Mains and compressed air enter a mobile robot cell through its end panel. The connections must not stick out where they'd be knocked off, and splash must drain away. Datum: the panel's rear face, the vertical centre line and the lower edge of the opening.

- Opening: 200 mm wide, 151 mm high, in 2 mm sheet.
- The panel has holes for M4 screws, put in from outside, at y = ±78 and heights 163, −14 and −30.
- Fittings: an air plug (M14 thread, 46 mm long outside), an air socket (M14) and a cord gland (M20). Each needs a nut behind.
- Flat end plates will be welded on at y = ±100.
- An M5 stud for an earth wire will be welded to the part's cabinet side, at y = −30 and height 65, because mains passes through the part.
- Cabinet equipment begins 140 mm behind the panel.
- 150 a year.

A trough bent from one 2 mm S235 sheet gives three walls and both fixing flanges without a seam between them. It is 200 mm long and 69 mm deep, which leaves about 70 mm behind it for hoses and cable.

The fittings sit in the upper wall, which slopes from height 151 at the panel down to 111 at the back. They therefore point down and outward, and water runs off them. The air plug's tip, 9 mm across, ends about 7.5 mm behind the panel at its nearest edge, safe from knocks. The lower wall falls 19 mm toward the outside, so splash drains out. At the panel's edge, the lower bend's 4 mm outer radius leaves a groove about 1.4 mm wide and 3 mm deep, from which water would creep between flange and panel into the cabinet. Once the trough is screwed on, a bead of silicone sealant therefore fills the groove from end plate to end plate, level with the panel's edge. It has to be cut and renewed whenever the trough is taken off. The bead, the end plates and the earth stud are added later, and the model below leaves them out.

Holes of 14.4, 14.4 and 20.4 mm are spaced 57 and 67 mm apart, to leave room for a spanner. Six 5.4 mm holes in the flanges take pressed-in M4 nuts, since the panel's screws come from outside.

CAD program (build123d, mm):

```python
"""Recess, in the cart's frame: the panel's rear face lies on x = -494, with x into the cabinet, the centre line on y = 0 and the opening's lower edge on z = 237."""

from build123d import *

CLINCH = {4: (5.4, 7.9), 5: (6.4, 8.7)}  # a self-clinching nut's hole and body
CART_X = 500
BAND_THICK = 6
PANEL_THICK = 2
RECESS, RECESS_HALF = [(388, 0), (348, 69), (256, 69), (237, 0)], 100  # height and depth of its corners
POCKET_SCREWS = {"recess": (78, (400, 223, 207)), "box": (78, (663, 645, 519)), "bay": (42, (486, 221))}  # y, and each z
X, Y, Z = Vector(1, 0, 0), Vector(0, 1, 0), Vector(0, 0, 1)
UP = (Align.CENTER, Align.CENTER, Align.MIN)
CUT = Mode.SUBTRACT


def point(way, at, u=0, v=0):
    """The point at that coordinate along the axis of way; u and v are the two other coordinates, in order."""
    return Vector(at, u, v) if way.X else Vector(u, at, v) if way.Y else Vector(u, v, at)


def seat(at, way):
    """A place whose z points along way."""
    return Location(Plane(Vector(at), x_dir=Y if abs(way.X) > 0.99 else X - way * way.X, z_dir=way))


def boss(points, way, d, long, mode=Mode.ADD):
    with Locations(*[seat(p, way) for p in points]):
        Cylinder(d / 2, long, align=UP, mode=mode)


def drill(points, way, d, depth):
    """Holes into a face that looks along way."""
    boss(points, -way, d, depth, CUT)


def across(way, at):
    """The sketch plane square to way, with the coordinates that point() uses."""
    return Plane.YZ.offset(at) if way.X else Plane.XZ.offset(-at) if way.Y else Plane.XY.offset(at)


def prism(sketch, way, start, end, mode=Mode.ADD):
    extrude(across(way, start) * sketch, amount=abs(end - start), dir=point(way, 1 if end > start else -1), mode=mode)


def outline(*corners):
    """A polygon; a corner with a third number is rounded to that radius."""
    area = sum(a[0] * b[1] - a[1] * b[0] for a, b in zip(corners, corners[1:] + corners[:1]))
    with BuildSketch() as s:
        Polygon(*[c[:2] for c in (corners if area > 0 else corners[::-1])], align=None)
        for c in corners:
            if len(c) > 2:
                fillet(s.vertices().sort_by_distance((*c[:2], 0))[0], c[2])
    return s.sketch


def disc(d):
    with BuildSketch() as s:
        Circle(d / 2)
    return s.sketch


def bent(corners, t, r=None):
    """The section of a bent sheet: one face runs through the corners, and the metal lies to its left."""
    r, ps = r or t, [Vector(*c) for c in corners]
    runs = [(b - a).normalized() for a, b in zip(ps, ps[1:])]
    lefts = [Z.cross(d) for d in runs]
    near, far = [(ps[0].X, ps[0].Y)], [tuple(ps[0] + lefts[0] * t)[:2]]
    for p, a, b, turn in zip(ps[1:], lefts, lefts[1:], (u.cross(v).Z for u, v in zip(runs, runs[1:]))):
        near.append((p.X, p.Y, r + t if turn > 0 else r))
        far.append((*tuple(p + (a + b) * (t / (1 + a.dot(b))))[:2], r if turn > 0 else r + t))
    return outline(*near, (ps[-1].X, ps[-1].Y), tuple(ps[-1] + lefts[-1] * t)[:2], *far[::-1])


INNER_X = CART_X - BAND_THICK


def on_band(spots, x=0):
    """Points in the upright plane at that x; each spot gives y and z."""
    return [(x, u, v) for u, v in spots]


def toward(place, way):
    return (place * Pos(way)).position - place.position


def pocket_screws(what):
    y, zs = POCKET_SCREWS[what]
    return [(side * y, z) for side in (-1, 1) for z in zs]


def pocket_corners(corners):
    return [(depth - INNER_X, z) for z, depth in corners]


def pocket_face(corners, first, y):
    """A place on the wall between two corners, z out of it."""
    a, b = [Vector(x, y, z) for x, z in pocket_corners(corners)[first:first + 2]]
    return seat((a + b) / 2, Y.cross(b - a).normalized())


AIR_SOCKET, AIR_PLUG, CORD_GLAND = [pocket_face(RECESS, 0, y) for y in (62, 5, -62)]
corners = RECESS
half = RECESS_HALF
what = "recess"
holes = [(AIR_SOCKET, disc(14.4)), (AIR_PLUG, disc(14.4)), (CORD_GLAND, disc(20.4))]

zs = POCKET_SCREWS[what][1]
# Once the trough is screwed on, a bead of silicone sealant fills the groove between its lower bend and the panel's edge
with BuildPart() as p:
    prism(bent([(-INNER_X, max(zs) + 10), *pocket_corners(corners), (-INNER_X, min(zs) - 10)], PANEL_THICK), Y, -half, half)
    drill(on_band(pocket_screws(what), -INNER_X), -X, CLINCH[4][0], PANEL_THICK)
    for place, hole in holes:
        extrude(place * hole, amount=PANEL_THICK, dir=toward(place, -Z), mode=CUT)

result = p.part
```
